The left moving surface of a small inverted V tail, for pitch and yaw together.

- Opening in the tail: 302.6 mm long. The trailing edge belongs 34 mm behind the hinge line, and the tail's wall stands 5.7 mm ahead of it.
- Travel: ±25°.
- Hinge: a 2 mm carbon rod, glued to the surface, turning in three fixed lugs. They are 4 mm wide with a 3 mm eye radius, and sit 16.6, 133.6 and 258.6 mm from the opening's upper end. The middle one locates the surface.
- Drive: a horn 2 mm thick at 208.6 mm, glued in from below, 4 to 16 mm behind the hinge line. It pushes with up to 29 N, 17 mm below the line.
- Temperature 0 to 40 °C; the tail grows more than the carbon rod.
- 40 a year. It sits a metre behind the balance point, so every gram counts.

Weight this far aft has to be balanced in the nose, so the surface is a hollow PA12 shell with 0.8 mm skins, sintered in one length of 299 mm. That leaves 1.8 mm at each end of the opening.

The nose is round about the hinge line with a 5.0 mm radius, 0.7 mm clear of the tail's wall at any angle. Flat sides run to a 1.2 mm trailing edge.

Notching so slim a nose for the lugs would leave feather edges. At the three lugs it is therefore cut away completely, back into solid blocks. The middle notch is 4.8 mm wide and locates the surface. The outer two are 7.2 mm wide, so the tail can grow past the rod without jamming.

The horn's slot, 2.3 × 12.3 mm, sits in another block. The rod's bore is 2.3 mm. Both ends are closed by 0.9 mm walls, each with a 4.5 mm hole where powder leaves.

The part in CadQuery (millimetres):

```python
"""Left ruddervator, where it sits on the aircraft: x to the left, y aft and z up, from the outer wings' leading edge line at the centre plane.

It is drawn level first. There x runs down the tail from the inverted V's sharp apex, with the opening's upper end at x = 41.4, and the hinge line lies at y = 55.8.
"""

from math import cos, hypot, radians, sin, sqrt, tan
import cadquery as cq

SKIN = 0.8  # wing, tail and boom skins
RIB = 0.9
BOND = 0.15  # glue line, a side
FAR = 2000  # beyond the aircraft
CREST = 0.4  # place of the greatest camber
EDGE = 1.2  # trailing edges
RUDDER_RANGE = 25
END_GAP = 1.8
LUG, LUG_RADIUS = 4, 3  # a hinge lug's width and its eye
HINGE_ROD = 2
LUG_PLAY = (0.4, 1.6)  # a side: at the middle hinge, which locates the surface, and at the others, where the tail grows past the rod
BOOM_X, BOOM_TOP = 294, 33
BOOM_END_WIDTH = 17
BOOM_Z = BOOM_TOP - BOOM_END_WIDTH / 2
TAIL_THICK, TAIL_CAMBER, TAIL_HINGE = 0.14, -0.02, 0.62  # shares of the chord; cambered downward
TAIL_INCIDENCE = 4  # nose down: with its camber it meets the wing's pitching moment
TAIL_CHORD, TAIL_Y, TAIL_SLOPE, APEX_RADIUS = 90, 1080, 37, 55
APEX_END = APEX_RADIUS * tan(radians(TAIL_SLOPE))
RUDDER_END = 344
RUDDER_HINGES = (58, 175, 300)
RUDDER_HORN_X = 250
ARM_THICK = 2
HORN_FOOT = (4, 16)  # behind the hinge line; it reaches up to that line
RUDDER_HORN = 17
APEX_Z = BOOM_Z + BOOM_X * tan(radians(TAIL_SLOPE))


def foil_heights(thick, camber, chord, f):
    """Height of the camber line and half thickness at the share f of the chord (NACA four-digit)."""
    height = camber * (1 - ((f - CREST) / (CREST if f < CREST else 1 - CREST)) ** 2)
    half = 5 * thick * (0.2969 * sqrt(f) - 0.126 * f - 0.3516 * f ** 2 + 0.2843 * f ** 3 - 0.1036 * f ** 4)
    return chord * height, chord * half + f * EDGE / 2


HINGE_Y = TAIL_HINGE * TAIL_CHORD
HINGE_Z, NOSE_RADIUS = foil_heights(TAIL_THICK, TAIL_CAMBER, TAIL_CHORD, TAIL_HINGE)


def hinge(x):
    """The section plane at x, centred on the hinge line: y aft, z up."""
    return cq.Workplane("YZ", origin=(x, HINGE_Y, HINGE_Z))


def surface(start, end, inset=0.0):
    """A hinged surface: a round nose about the hinge line and two flat sides."""
    aft_y, aft_z = TAIL_CHORD - HINGE_Y, -HINGE_Z
    length = hypot(aft_y, aft_z)
    way_y, way_z = aft_y / length, aft_z / length

    def point(aft, up):
        return aft * way_y - up * way_z, aft * way_z + up * way_y

    lean = (NOSE_RADIUS - EDGE / 2) / length
    r = NOSE_RADIUS - inset
    tail = (r - EDGE / 2) / lean
    rise = r * sqrt(1 - lean ** 2)
    return (
        hinge(start)
        .moveTo(*point(r * lean, rise))
        .threePointArc(point(-r, 0), point(r * lean, -rise))
        .lineTo(*point(tail, -EDGE / 2))
        .lineTo(*point(tail, EDGE / 2))
        .close()
        .extrude(end - start)
    )


start, end = APEX_END + END_GAP, RUDDER_END - END_GAP
front, back = HORN_FOOT
horn_middle = (front + back) / 2

# the hollow, with solid blocks left at the hinges and the horn
hollow = surface(start + RIB, end - RIB, SKIN)
for x in RUDDER_HINGES:
    hollow = hollow.cut(
        hinge(x)
        .rect(2 * (LUG_RADIUS + 1.6), 60)
        .extrude((LUG + 2 * LUG_PLAY[1] + 2.2) / 2, both=True)
    )
hollow = hollow.cut(
    hinge(RUDDER_HORN_X)
    .center(horn_middle, 0)
    .rect(back - front + 3, 60)
    .extrude((ARM_THICK + 3) / 2, both=True)
)
body = surface(start, end).cut(hollow)

# notches in which the lugs swing
room, turn = LUG_RADIUS + 0.5, radians(RUDDER_RANGE + 2)
notch_y, notch_z = room * sin(turn), room * cos(turn)
flat = 1.2  # a slim nose would keep only feather edges
flat_z = notch_z + (notch_y - flat) * tan(turn)
for x in RUDDER_HINGES:
    play = LUG_PLAY[x != RUDDER_HINGES[len(RUDDER_HINGES) // 2]]
    notch = (
        hinge(x)
        .moveTo(flat - 15, 15)
        .lineTo(flat, 15)
        .lineTo(flat, flat_z)
        .lineTo(notch_y, notch_z)
        .threePointArc((room, 0), (notch_y, -notch_z))
        .lineTo(flat, -flat_z)
        .lineTo(flat, -15)
        .lineTo(flat - 15, -15)
        .close()
        .extrude(LUG / 2 + play, both=True)
    )
    body = body.cut(notch)

# hinge rod
body = body.cut(hinge(0).circle(HINGE_ROD / 2 + BOND).extrude(FAR))

for x in (start, end):  # powder leaves here
    hole_y = 1.1 * NOSE_RADIUS
    hole_z = -hole_y * HINGE_Z / (TAIL_CHORD - HINGE_Y)
    body = body.cut(
        hinge(x)
        .center(hole_y, hole_z)
        .circle(max(0.9 * NOSE_RADIUS, 4) / 2)
        .extrude(3, both=True)
    )

# slot for the horn's foot
body = body.cut(
    hinge(RUDDER_HORN_X)
    .center(horn_middle, -RUDDER_HORN / 2)
    .rect(back - front + 2 * BOND, RUDDER_HORN)
    .extrude(ARM_THICK / 2 + BOND, both=True)
)

# from level to its place on the tail
result = (
    body.translate((0, -TAIL_CHORD / 2, 0))
    .rotate((0, 0, 0), (1, 0, 0), TAIL_INCIDENCE)
    .rotate((0, 0, 0), (0, 1, 0), TAIL_SLOPE)
    .translate((0, TAIL_Y + TAIL_CHORD / 2, APEX_Z))
)
```
